900 a year: a ring that a gloved hand turns to lock a drone's folding arm open, and again when it is folded.

All positions run outward along the arm from the hinge pin.

- Open, a fixed tongue and the arm's socket together form a cone, 35 mm across at 12 mm and 33.2 mm at 22 mm, where the tongue ends.
- The socket has an O-ring, 34 mm outside, at 23.2 to 25.9 mm, and an M32 × 1.5 male thread from 29.6 to 52 mm. Beyond it the socket is 29.5 mm across; the ring goes on from there.
- A bolt head at 54 mm stops the loosened ring, which must by then clear the tongue and still hold on its thread.
- Folded, two horns within a 34.1 mm circle reach out to 15 mm.

Rotor thrust goes into a separate stop. The ring holds the arm against dropping, at most 7 N m. It works in rain and dust.

The ring has to pull two half-cones together by hand and stay put. Its bore repeats their taper, about 5° a side, so a small turning effort gives a large grip. Cone and thread are turned in one chucking, which keeps them concentric.

It runs from 12 to 42 mm. Eight turns move it 12 mm, to the bolt head. Its mouth is then at 24 mm, 2 mm past the tongue, and about 10 mm of thread is still engaged. Screwed home on a folded arm, the mouth covers the horns' last 3 mm. There the bore is still over 34.4 mm, so they fit.

Between cone and thread, a plain 33.2 mm bore squeezes the O-ring by 0.8 mm on the diameter. That drag stops the ring creeping under vibration.

The outside is 40 mm, knurled for gloves, which leaves 4 mm of wall over the thread, tapering to 2 mm at the outer end. 6061 is enough for the 7 N m, and the thread is greased.

The model, in OpenSCAD:

```openscad
// Lock collar.

$fn = 96;

STUB_D = 35;
CONE_D = 33.2;
CONE_FROM = 12;
CONE_TO = 22;
LOCK_M = 32;
COLLAR_D = 40;
COLLAR_THREAD_FROM = 28.5;
COLLAR_END = 42;

COLLAR_INSIDE = [
    [STUB_D, CONE_FROM],
    [CONE_D, CONE_TO],
    [CONE_D, COLLAR_THREAD_FROM],
    [LOCK_M, COLLAR_THREAD_FROM],
    [LOCK_M, COLLAR_END]
];
COLLAR_PROFILE = [
    [COLLAR_D - 1, CONE_FROM],
    [COLLAR_D, CONE_FROM + 0.5],
    [COLLAR_D, COLLAR_END - 4],
    [COLLAR_D - 4, COLLAR_END]
];

function reversed(points) = [for (i = [len(points) - 1 : -1 : 0]) points[i]];

// Revolves [diameter, place along the axis] points about the z axis.
module turned(profile) {
    rotate_extrude()
        polygon([for (p = profile) [p[0] / 2, p[1]]]);
}

// a greased M32 x 1.5 and a 5 degree cone inside; its knurl is cut but not drawn
module collar() {
    rotate([90, 0, 90])
        turned(concat(COLLAR_PROFILE, reversed(COLLAR_INSIDE)));
}

collar();
```
